The lit face of a toy spider: a red lamp inside the head shines forward through it. It also has to hold the front of the removable head shell down. Sizes in mm; heights are above the ground, widths symmetrical.

- Head front: 11.2 wide at height 49.6, 8.6 at 61.2 and 5.6 at its top, 63; leans back 0.03 per mm of height. It has a window open at the bottom edge, from height 49.6 to 60, narrowing from 4.8 to 4.4 wide; the wall is 1.3 thick.
- Body floor behind it: a lip whose underside is at height 46.7 and whose front edge is 0.8 behind the bottom edge of the head's front, or 0.9 behind its slope carried down to that underside. The head slides back 1.7 to close.
- Fangs on both sides: inner edges 8 apart at height 46.6 and 5.6 apart at height 41.
- The panel stays on the head when that is taken off.
- It should look dark when unlit and sparkle when lit; no paint or print.
- 200,000 a year.

Dark when off and bright when on means a tinted, translucent resin: smoke polycarbonate, the light coming through from behind.

The panel is a faceted shield, 10.8 mm wide at its broadest and about 21 high. Its lower end narrows to pass between the fangs. Grooves 0.3 mm deep in the front catch the light and draw the eye's pattern, since nothing may be printed.

Its back lies on the leaning face of the head. A plug 1.2 mm deep fills the window with a little play, places the panel and gives the cement more surface.

Below the window a ledge, 5 mm wide and 1.6 high at its root, reaches 2.4 mm back. It stands square to the leaning face and tapers, and so dips slightly: its top is 0.19 to 0.26 mm under the lip, and it hooks in by about 1.5 mm, less than the 1.7 mm that the head slides. So the head needs no screw at the front. Plug and ledge point the same way, square to the panel's back, so a plain two-part mould makes the piece. It opens that way too, and straight sides would drag in it, so plug and ledge taper by 1° a side. Grooves and outer edge run level, 1.7° off the other two: with straight sides, the tops of the grooves and the panel's lower edge would be undercut by that much. So the grooves taper by 3° a side, which leaves at least 1.3° from the way of opening, and the outer edge draws in by 0.5% over its 0.6 mm, which leaves at least 1.7°.

CAD program (FreeCAD, mm):

```python
"""Eye panel."""

import math

import FreeCAD as App
import Part
from FreeCAD import Vector

DECK_Z = (46.7, 47.9)
RIM_Z = 49.6
FACE_Y, FACE_LEAN = -23.8, 0.03  # front of the head at the rim, and its lean per mm of height
EYE_BACK = [(3, 62.4), (5.4, 50.6), (1.3, 41.6)]
EYE_FRONT, EYE_Y = [(0.7, 58.3), (2.4, 51.5), (0.7, 42.9)], -26.3
EYE_Z, EYE_GROOVE, EYE_GROOVE_DEPTH = 51.2, [(0.4, 2.4), (0.4, 0.7), (2, 0.7), (1.8, 1.3), (1, 1.3), (1, 3)], 0.3
EYE_DASH, EYE_DASH_AT = (0.5, 1.5), 5.3
EYE_WINDOW = (4.4, 60)  # width and top
EYE_LEDGE = (5, 1.6, 2.4)  # width, height and reach
DRAFT = 1  # the mould opens square to the panel's back


def outline(points):
    """The points as vectors in XY, counter-clockwise."""
    area = sum(a[0] * b[1] - a[1] * b[0] for a, b in zip(points, [*points[1:], points[0]]))
    return [Vector(x, y, 0) for x, y in (points if area > 0 else points[::-1])]


def both_sides(half):
    return [*half, *[(-x, y) for x, y in reversed(half)]]


def tapered(points, depth, taper, placement):
    """The outline sunk to the depth along the placement's -z, its sides drawn in by the taper angle."""
    corners = outline(points)
    inset = depth * math.tan(math.radians(taper))
    end = []
    for a, b, c in zip([corners[-1], *corners[:-1]], corners, [*corners[1:], corners[0]]):
        m = Vector(0, 0, 1).cross((b - a).normalize())  # inward normals of the two sides at b
        n = Vector(0, 0, 1).cross((c - b).normalize())
        end.append(b + (m + n) * (inset / (1 + m.dot(n))) + Vector(0, 0, -depth))
    wires = [Part.makePolygon([*loop, loop[0]]) for loop in (corners, end)]
    solid = Part.makeLoft(wires, True, True)
    solid.Placement = placement
    return solid


def faceted(half):
    """The convex body through the points and their mirror images in x."""
    points = [Vector(s * x, y, z) for x, y, z in half for s in (1, -1)]
    count = range(len(points))
    faces, seen = [], set()
    for i, j, k in [(i, j, k) for i in count for j in count for k in count if len({i, j, k}) == 3]:
        a = points[i]
        u = (points[j] - a).normalize()
        normal = u.cross(points[k] - a).normalize()
        heights = [(p - a).dot(normal) for p in points]
        if max(heights) > 1e-6:
            continue  # not on the outside
        flat = frozenset(n for n in count if heights[n] > -1e-6)
        if flat in seen:
            continue
        seen.add(flat)
        v = normal.cross(u)
        corners = [points[n] for n in flat]
        centre = sum(corners, Vector()) * (1 / len(corners))
        corners.sort(key=lambda p: math.atan2((p - centre).dot(v), (p - centre).dot(u)))
        faces.append(Part.Face(Part.makePolygon([*corners, corners[0]])))
    return Part.makeSolid(Part.makeShell(faces))


def face_y(z):
    return FACE_Y + FACE_LEAN * (z - RIM_Z)


wide, top = EYE_WINDOW
back = App.Placement(Vector(0, FACE_Y, RIM_Z), App.Rotation(Vector(1, 0, 0), 90 - math.degrees(math.atan(FACE_LEAN))))
front = App.Placement(Vector(0, EYE_Y, 0), App.Rotation(Vector(1, 0, 0), 90))

edge = [(x * 0.995, EYE_Z + (z - EYE_Z) * 0.995) for x, z in EYE_BACK]  # drawn in toward the front, for draft
eye = faceted([*[(x, face_y(z), z) for x, z in EYE_BACK], *[(x, face_y(z) - 0.6, z) for x, z in edge], *[(x, EYE_Y, z) for x, z in EYE_FRONT]])
plug = tapered(both_sides([(wide / 2 + 0.1, 0.1), (wide / 2 - 0.05, top - RIM_Z - 0.1)]), 1.2, DRAFT, back)  # plug in the head's window
(ledge_w, ledge_h, reach), under = EYE_LEDGE, DECK_Z[0] - RIM_Z - 0.15
ledge = tapered(both_sides([(ledge_w / 2, under - ledge_h), (ledge_w / 2, under)]), reach, DRAFT, back)  # holds the head down under the deck's lip
eye = eye.fuse([plug, ledge]).removeSplitter()

grooves = []  # moulded grooves that catch the light
dash_w, dash_h = EYE_DASH
for way in (1, -1):
    dash_z = EYE_Z + way * EYE_DASH_AT
    for half in (
        [(x, EYE_Z + way * z) for x, z in EYE_GROOVE],
        [(dash_w / 2, dash_z - dash_h / 2), (dash_w / 2, dash_z + dash_h / 2)],
    ):
        grooves.append(tapered(both_sides(half), EYE_GROOVE_DEPTH, 3 * DRAFT, front))  # they run level, 1.7 degrees off the mould's opening
eye = eye.cut(grooves)

result = eye
Part.show(result)
```
